A disk in a plastic tray must be earthed to the bay and to the tray's front shield. Design the conductor, which lies between the disk and the left rail. Sizes are from the tray's front face (back), centre plane (left) and mid-height (up or down).

- Rail face 51.7 left, disk side 51.3. Disk screws, 3.5 mm, at 74.5, 88.0, 176.1 and 189.6 back, 6.45 down.
- Rail pegs 3.8 mm square, 0.15 high, at 81.25 and 182.85 back, 6.45 down.
- Rail window 149 to 170 back, 8.5 down to 0.5 up, with a ledge ahead of it from 145 back, 52.8 left. Beyond is the bay's wall, 54.2 left, ±0.2 with the tray's play.
- The rail's foot has its rear face 54.2 back, ending 40.8 left, and a 2.9 mm screw at 44.5 left, 8 down.
- Shield: 51.6 back, backed by a post at 37.5 left.

Both contacts must be sprung. 200,000 a year.

There is 0.4 mm between rail and disk, so I use 0.2 mm stainless 301, which conducts well enough for static and is hard enough to make its own springs. A progressive die blanks and bends it.

The blade is 14.6 mm high and runs back to 196 mm, so the disk's screws clamp it in either disk position through 4.2 mm holes. Two 4 mm squares drop over the rail's pegs.

At the front it narrows to 6 mm and turns inward over the foot, where the rail's screw holds it. Past the foot's edge a leaf bends forward and presses the shield against the post, which can't give way. The bend starts beyond the edge, so the leaf is free to spring. Bent only to where it sits, it would hardly press: its crest would reach only 0.03 mm past the shield's rear face, which tolerances can take up, so it might not touch at all. I therefore make the bend at the leaf's root 5° sharper. That sets the free crest another 0.24 mm forward, 0.27 mm past that face, and gives about 5 N on the shield.

A finger 5 mm wide goes out through the window and stands 1.4 mm beyond the rail's outer face. With the tray pushed fully to the right, the gap is 0.4 mm, so it still touches. Its tip comes back to slide on the ledge and can't snag.

The model, in CadQuery:

```python
"""Earth strip."""

import math
import cadquery as cq

DRAFT = 0.5
SLOPE = math.tan(math.radians(DRAFT))
WIDTH = 108
HEIGHT = 26.1
SIDE = WIDTH / 2
TOP = HEIGHT / 2
POST_X = 37.5
BOSS_X = 44.5
BOSS_Z = 8
WALL = 2
RAIL_GAP = 102.2
LEFT_RAIL = 2.3
INNER = {-1: LEFT_RAIL - SIDE, 1: LEFT_RAIL - SIDE + RAIL_GAP}
DISK_BASE = 0.25 - TOP  # the rails slide on the bay's floor, and the disk clears it
HOLE_FIRST = 74.5
HOLE_PITCH = 101.6
HOLE_SHIFT = 13.5
HOLE_Z = DISK_BASE + 6.35
DISK_HOLES = [(HOLE_FIRST + shift + k * HOLE_PITCH, HOLE_Z) for k in (0, 1) for shift in (0, HOLE_SHIFT)]
WEB_BACK = 54.2
WEB_END = 40.8
LEFT_WINDOW = (149, 170, -8.5, 0.5)
WINDOW_R = 0.6
EARTH_T, EARTH_R, EARTH_HOLE = 0.2, 1.6, 4.2
EARTH_X, EARTH_END, EARTH_Z = INNER[-1] + EARTH_T / 2, 196, (-11.8, 2.8)
EARTH_NECK, EARTH_NECK_Z = (68, 73), (-10.2, -4.2)
EARTH_BLADE = [(EARTH_NECK[0], EARTH_NECK_Z[0]), (EARTH_NECK[1], EARTH_Z[0]), (EARTH_END, EARTH_Z[0]),
               (EARTH_END, EARTH_Z[1]), (EARTH_NECK[1], EARTH_Z[1]), (EARTH_NECK[0], EARTH_NECK_Z[1])]
SQUARE, SQUARES = 4, [(HOLE_FIRST + HOLE_SHIFT / 2 + k * HOLE_PITCH, HOLE_Z) for k in (0, 1)]
LEAF_ROOT = 1 - WEB_END  # the leaf's bend begins past the edge of the rail's foot
LEAF_CREST, LEAF_TIP = (-POST_X, 51.25), (-35.5, 52.2)  # as the leaf sits, with the shield between it and the post
LEAF_PRELOAD = math.radians(5)  # the leaf is bent this much further than it sits, so that it presses
TONGUE_Y = WEB_BACK + EARTH_T / 2
LEAF_ROOT_Y = TONGUE_Y - (LEAF_ROOT - EARTH_X) * SLOPE
FREE_LEAF = [
    (LEAF_ROOT + (x - LEAF_ROOT) * math.cos(LEAF_PRELOAD) + (y - LEAF_ROOT_Y) * math.sin(LEAF_PRELOAD),
     LEAF_ROOT_Y - (x - LEAF_ROOT) * math.sin(LEAF_PRELOAD) + (y - LEAF_ROOT_Y) * math.cos(LEAF_PRELOAD))
    for x, y in (LEAF_CREST, LEAF_TIP)
]
EARTH_PATH = [(EARTH_X, EARTH_END), (EARTH_X, TONGUE_Y), (LEAF_ROOT, LEAF_ROOT_Y), *FREE_LEAF]
LEDGE_X, LEDGE_END = -52.8, 145  # the finger's tip slides on this ledge outside the rail
FINGER_PATH = [(EARTH_X, 172), (EARTH_X, 168), (-SIDE - 1.35, 157), (LEDGE_X - EARTH_T / 2, LEDGE_END + 2)]  # it stands out further than the tray's side play
EARTH_WINDOW = (LEDGE_END, *LEFT_WINDOW[1:])
FINGER_WIDTH, FINGER_Z = 5, sum(LEFT_WINDOW[2:]) / 2
SCREW_CLEAR = 3.4
SCREWS = [(x, z) for x in (-BOSS_X, BOSS_X) for z in (-BOSS_Z, BOSS_Z)]


def band(z, points, radius, width):
    """A strip of even width along a line with round bends."""
    points = [cq.Vector(*p) for p in points]
    ways = [(b - a).normalized() for a, b in zip(points, points[1:])]

    # points on the centre line with their directions: the ends, and three for each bend
    stations = [(points[0], ways[0])]
    for corner, u, v in zip(points[1:-1], ways, ways[1:]):
        half = math.acos(u.dot(v)) / 2
        reach = radius * math.tan(half)
        inward = (v - u).normalized()
        stations += [
            (corner - u * reach, u),
            (corner + inward * (radius / math.cos(half) - radius), (u + v).normalized()),
            (corner + v * reach, v),
        ]
    stations.append((points[-1], ways[-1]))

    left = [(p.x - w.y * width / 2, p.y + w.x * width / 2) for p, w in stations]
    right = [(p.x + w.y * width / 2, p.y - w.x * width / 2) for p, w in stations]
    shape = cq.Workplane("XY", origin=(0, 0, z)).moveTo(*right[0])
    for side in (left, right[::-1]):
        shape = shape.lineTo(*side[0])
        for i in range(1, len(side) - 1, 3):
            shape = shape.lineTo(*side[i]).threePointArc(side[i + 1], side[i + 2])
        shape = shape.lineTo(*side[-1])
    return shape.close()


blade_plane = cq.Workplane("YZ", origin=(EARTH_X, 0, 0))

strip = band(EARTH_NECK_Z[0], EARTH_PATH, EARTH_R + EARTH_T / 2, EARTH_T).extrude(EARTH_NECK_Z[1] - EARTH_NECK_Z[0])
strip = strip.union(blade_plane.polyline(EARTH_BLADE).close().extrude(EARTH_T / 2, both=True))

y0, y1, z0, z1 = EARTH_WINDOW
window = (
    blade_plane.center((y0 + y1) / 2, (z0 + z1) / 2)
    .rect(y1 - y0, z1 - z0)
    .extrude(EARTH_T, both=True)
    .edges("|X")
    .fillet(WINDOW_R)
)
holes = blade_plane.pushPoints(DISK_HOLES).circle(EARTH_HOLE / 2).extrude(EARTH_T, both=True)
squares = blade_plane.pushPoints(SQUARES).rect(SQUARE, SQUARE).extrude(EARTH_T, both=True)
strip = strip.cut(window).cut(holes).cut(squares)

# reaches through the rail to the bay's wall
finger = band(FINGER_Z, FINGER_PATH, EARTH_R + EARTH_T / 2, EARTH_T).extrude(FINGER_WIDTH / 2, both=True)
strip = strip.union(finger)

screw = (
    cq.Workplane("XZ", origin=(0, WEB_BACK, 0))
    .moveTo(*SCREWS[0])
    .circle(SCREW_CLEAR / 2)
    .extrude(WALL / 2, both=True)
)
strip = strip.cut(screw)

result = strip
```
